Steering arm for a model crawler's micro servo. The owner pushes it on by hand once the shaft is centred, then drives one screw.

Datum: the arm's lowest face on the shaft line, in mm upward. The shaft is acetal, with 20 rounded serrations, 3.8 over the crests and 3.5 over the roots, and ends at 2.9. The servo's housing lies at −0.2 and below. The screw is 1.7 × 4 with a head 3.2 across and 1.4 high, and should enter the shaft by at least 3. Nothing may stand above 6.8.

The steering link pivots on a 2.0 pin, 10.8 from the shaft line, and pulls with up to 15 N when the wheels jam. The arm may reach 16.5 from the shaft line. Expect grit and knocks. One per servo, 100,000 a year, all packed loose.

A hand must seat this arm, yet it may not rock on the shaft. The socket is therefore serrated like the shaft and only 0.02 mm tight, with a cone at its mouth to find the shaft. Acetal gives enough for that fit, shrugs off knocks and wears well on the link's pin.

The hub is 6 mm across, which leaves 1.1 mm round the crests. Above the socket a 0.6 mm floor takes the screw's clamp, and a 1 mm recess takes most of the head. The screw then enters the shaft by 3.4 mm, and its head ends at 4.9 mm.

The arm is 1.7 mm thick. Beside the hub 15 N bends it with 15 × 7.8 = 117 N·mm, or about 12 MPa, which acetal bears easily. A boss under the 2.1 mm link hole gives the pin 3.8 mm of length. The mould parts at the arm's underside. Two 1 mm holes also pierce the arm.

CAD program (CadQuery, mm):

```python
"""Horn."""

import math
import cadquery as cq

SEAM_BREAK = 0.1
DRAFT = 0.5
INSIDE_R = 0.3
LEAD_IN = 0.15  # round on the screw hole's edge, and a third of the mouth cone's height
PRESS = 0.02
JOURNAL_D = 3.9
SPLINE_D = 3.8
SPLINE_TEETH, SPLINE_ROOT_D = 20, 3.5  # shared with the servo's shaft
PIN_CHAMFER = 0.1
HORN_HEIGHT, HORN_ARM_THICKNESS, HORN_HUB_D, HORN_TIP_D, HORN_TIP_X = 4.5, 1.7, 6.0, 5.0, 12.4
HORN_RECESS_D, HORN_RECESS_DEPTH, HORN_HOLE_D = 4.9, 1.0, 2.0
LINK_X, LINK_D, LINK_BOSS_D, LINK_BOSS_SHORT = 10.8, 2.1, 5.1, 0.7
TRIM_HOLES_X, TRIM_HOLE_D = (4.8, 6.8), 1.0
EJECTOR_MARKS_X, EJECTOR_MARK_D, EJECTOR_MARK_DEPTH = (8.8, 12.8), 1.0, 0.05
HORN_SOCKET_DEPTH = 2.9


def polar(radius, degrees, x=0):
    return x + radius * math.cos(math.radians(degrees)), radius * math.sin(math.radians(degrees))


def rims_at(body, height, diameter):
    """The circular edges of one diameter at one height."""
    return body.edges("%CIRCLE").filter(
        lambda e: abs(e.Center().z - height) < 1e-4 and abs(2 * e.radius() - diameter) < 1e-3
    )


def spline_outline(press=0.0):
    """The output shaft's serration, round at crest and root, or with press the horn's socket."""
    pitch, crest_r, root_r = 360 / SPLINE_TEETH, (SPLINE_D - press) / 2, (SPLINE_ROOT_D - press) / 2
    flank_r = (crest_r + root_r) / 2
    spline = cq.Workplane("XY").moveTo(*polar(flank_r, -pitch / 4))
    for k in range(SPLINE_TEETH):
        for radius, middle in ((crest_r, k * pitch), (root_r, (k + 0.5) * pitch)):
            spline = spline.threePointArc(polar(radius, middle), polar(flank_r, middle + pitch / 4))
    return spline.close()


arm = HORN_HEIGHT - HORN_ARM_THICKNESS
lean = 90 - math.degrees(math.asin((HORN_HUB_D - HORN_TIP_D) / 2 / HORN_TIP_X))
socket = spline_outline(PRESS).extrude(HORN_SOCKET_DEPTH)
horn = (
    cq.Workplane("XY", origin=(0, 0, arm))
    .moveTo(*polar(HORN_HUB_D / 2, lean))
    .threePointArc((-HORN_HUB_D / 2, 0), polar(HORN_HUB_D / 2, -lean))
    .lineTo(*polar(HORN_TIP_D / 2, -lean, HORN_TIP_X))
    .threePointArc((HORN_TIP_X + HORN_TIP_D / 2, 0), polar(HORN_TIP_D / 2, lean, HORN_TIP_X))
    .close()
    .extrude(HORN_ARM_THICKNESS)
    .faces(">Z")
    .edges()
    .fillet(SEAM_BREAK)
)

# Hub and link boss
for x, diameter, end in ((0, HORN_HUB_D, 0), (LINK_X, LINK_BOSS_D, LINK_BOSS_SHORT)):
    boss = (
        cq.Workplane(cq.Plane(origin=(x, 0, arm), xDir=(1, 0, 0), normal=(0, 0, -1)))
        .circle(diameter / 2)
        .extrude(arm - end, taper=DRAFT)
        .faces("<Z")
        .edges()
        .fillet(SEAM_BREAK)
    )
    horn = horn.union(boss)

# Serrated socket, a light push fit, with its lead-in
mouth = cq.Solid.makeCone(JOURNAL_D / 2 + PIN_CHAMFER, SPLINE_ROOT_D / 2 - PIN_CHAMFER, 3 * LEAD_IN)
horn = horn.cut(socket).cut(cq.Workplane(obj=mouth))

horn = (
    horn.faces(">Z")
    .workplane(origin=(0, 0, HORN_HEIGHT))
    .cboreHole(HORN_HOLE_D, HORN_RECESS_D, HORN_RECESS_DEPTH)
    .pushPoints([(LINK_X, 0)])
    .hole(LINK_D)
    .pushPoints([(x, 0) for x in TRIM_HOLES_X])
    .hole(TRIM_HOLE_D)
    .pushPoints([(x, 0) for x in EJECTOR_MARKS_X])
    .hole(EJECTOR_MARK_D, EJECTOR_MARK_DEPTH)
)
horn = rims_at(horn, HORN_HEIGHT - HORN_RECESS_DEPTH, HORN_RECESS_D).fillet(INSIDE_R)
horn = rims_at(horn, HORN_HEIGHT - HORN_RECESS_DEPTH, HORN_HOLE_D).fillet(LEAD_IN)

result = horn
```
